This is the housing of a drone's slide-in battery, open below, where a floor plate is welded to its rim at z 11.9 (z from the ground, x forward from the drone's middle). It covers two pouch cells, 68 x 30 x 7 mm each, stacked from z 11.9 with their rear ends at x -60.3, which may swell by 1.5 mm in all, and a 1 mm circuit board with its top at z 14.5, from x 8.9 to 21.1 and y ±14.6, which carries an 11 x 6 mm socket at y -4.5 and a 9 x 3.3 mm charging port at y 8.5, both facing forward. The pack is pushed by thumb into a tunnel 33.5 mm wide under a lintel at z 29.2, its back end closes the drone's tail near x -63, where a fingernail must get a hold below the floor, and the plastic has to put itself out if a cell burns; 50,000 a year.

A deep cap without undercuts suits a plain two-part mould, so everything opens downward. The material is PC-ABS of flame class V0, because it lies against lithium cells.

Outside it is 33 mm wide, with its top at z 29. The 1.2 mm roof leaves 1.9 mm over the cells for swelling. The top edges are rounded to 1 mm, and the front one has a 1 mm bevel that finds the tunnel's mouth. Inside corners between the walls have radii of 0.6 mm or more.

Four ribs, 1.1 mm thick at the board and 1.3 mm at the roof, come down from the roof onto the board's edges and hold it down. The front wall's inner face stands at x 21.14 there, only 0.04 mm ahead of a board that ends at x 21.1, and a routed edge strays by 0.1 mm or more, so the case could catch on such a board as it goes on. The board's designer is therefore asked to cut it back at the front by 0.2 mm, to x 20.9, with socket and port left where they are. That leaves 0.24 mm, and the ribs are placed for the shorter board. The openings for socket and charging port are notches that run down to the rim, with 0.15 mm of clearance a side at the top. Their edges lean 3°, so the mould halves shut there without a slide. At the tail the wall runs on down to z 8.9 as a skirt, which gives the fingernail its hold.

The model, in CadQuery:

```python
"""Battery case."""

import math
import cadquery as cq

DRAFT = math.tan(math.radians(0.75))
SHUT_OFF = math.tan(math.radians(3))  # edges of windows and steps lean so where the mould's halves shut on each other
WALL = 1.2
WEB = 1.1
RIB = 0.9
INSIDE_R = 0.6
PACK_W, PACK_TOP, PACK_END, PACK_R = 33, 29, (-63.2, -64.2), 1
PACK_LOW, PACK_FRONT, PACK_SKIRT = 11, 22.4, (8.9, -58.5)
PACK_NOSE = 1
PACK_BOARD, PACK_BOARD_Z = (8.9, 20.9, -14.6, 14.6), 13.5  # the board's front edge is asked back from 21.1, to clear the front wall
SOCKET_Y = -4.5
SOCKET = (7, 11, 6)
USB_Y = 8.5
PORTS = ((SOCKET_Y, *SOCKET[1:]), (USB_Y, 9, 3.3))  # y, width and height of the battery's socket and its USB-C port
BOARD_T = 1


def ring(corners, z, inset=0.0):
    """A closed outline at height z through counterclockwise corners (x, y, radius), moved inward by inset."""
    points = [cq.Vector(x, y, z) for x, y, _ in corners]
    spans = []
    for k, corner in enumerate(corners):
        a = (points[k] - points[k - 1]).normalized()
        b = (points[(k + 1) % len(points)] - points[k]).normalized()
        half = a.getAngle(b) / 2
        inward = (b - a).normalized()
        at = points[k] + inward * (inset / math.cos(half))
        radius = corner[2] - inset
        run = radius * math.tan(half)
        spans.append((at - a * run, at + inward * (radius / math.cos(half) - radius), at + b * run))
    edges = []
    for (start, middle, end), after in zip(spans, spans[1:] + spans[:1]):
        edges.append(cq.Edge.makeThreePointArc(start, middle, end))
        edges.append(cq.Edge.makeLine(end, after[0]))
    return cq.Wire.assembleEdges(edges)


def prism(corners, root, tip, inset=0.0, draft=DRAFT):
    """An outline drawn from height root to height tip, narrowing by the draft."""
    wires = [ring(corners, root, inset), ring(corners, tip, inset + draft * abs(tip - root))]
    return cq.Workplane(obj=cq.Solid.makeLoft(wires, True))


def slab(x0, x1, y0, y1, root, tip, draft=DRAFT):
    """A block drawn from height root to height tip, narrowing by the draft."""
    narrower = 2 * draft * abs(tip - root)
    return (
        cq.Workplane("XY", origin=((x0 + x1) / 2, (y0 + y1) / 2, root))
        .rect(x1 - x0, y1 - y0)
        .workplane(offset=tip - root)
        .rect(x1 - x0 - narrower, y1 - y0 - narrower)
        .loft(ruled=True)
    )


def pack_outline():
    return [
        (PACK_FRONT, PACK_W / 2, 1.5),
        (PACK_END[0], PACK_W / 2, 1.5),
        (PACK_END[1], 0, 120),
        (PACK_END[0], -PACK_W / 2, 1.5),
        (PACK_FRONT, -PACK_W / 2, 1.5),
    ]


def lid_seat():
    """What is cut from the case's rim for the lid; the skirt stays at the back."""
    return slab(PACK_SKIRT[1], 40, -30, 30, PACK_LOW + RIB, -5, draft=-SHUT_OFF)


def pack_notches():
    """For the socket and the charging port; open toward the lid."""
    board = PACK_BOARD_Z + BOARD_T
    return [
        slab(PACK_FRONT - 2, 40, y - wide / 2 - 0.15, y + wide / 2 + 0.15, board + high + 0.15, PACK_LOW, draft=-SHUT_OFF)
        for y, wide, high in PORTS
    ]


def nose_bevel(z, size, inset):
    """The lead-in along the pack's front edge at height z."""
    x = PACK_FRONT - inset
    return (
        cq.Workplane("XZ")
        .polyline([(x - 2 * size, z + size), (x + size, z - 2 * size), (x + size, z + size)])
        .close()
        .extrude(PACK_W, both=True)
    )


def make_battery_case():
    board = PACK_BOARD_Z + BOARD_T
    hollow = [(x, y, max(radius, WALL + INSIDE_R + 0.3)) for x, y, radius in pack_outline()]

    case = prism(pack_outline(), PACK_SKIRT[0], PACK_TOP, draft=DRAFT * 0.7).edges(">Z").fillet(PACK_R)
    case = case.cut(nose_bevel(PACK_TOP, PACK_NOSE, DRAFT * 0.7 * (PACK_TOP - PACK_SKIRT[0])))
    cavity = prism(hollow, PACK_SKIRT[0] - 1, PACK_TOP - WALL, WALL, DRAFT * 0.7).edges(">Z").fillet(INSIDE_R)
    case = case.cut(cavity).cut(lid_seat())

    for x in (PACK_BOARD[0] + 1, PACK_BOARD[1] - 3.1):  # ribs that hold the board down; the rear two would also stop the upper cell, 1.6 mm ahead of where it lies
        rib = slab(x - WEB / 2, x + WEB / 2, PACK_BOARD[3] - 0.7, PACK_W / 2 - 0.6, board, PACK_TOP - 0.5, draft=-DRAFT * 0.7)
        case = case.union(rib).union(rib.mirror("XZ"))

    for notch in pack_notches():
        case = case.cut(notch)
    return case


result = make_battery_case()
```
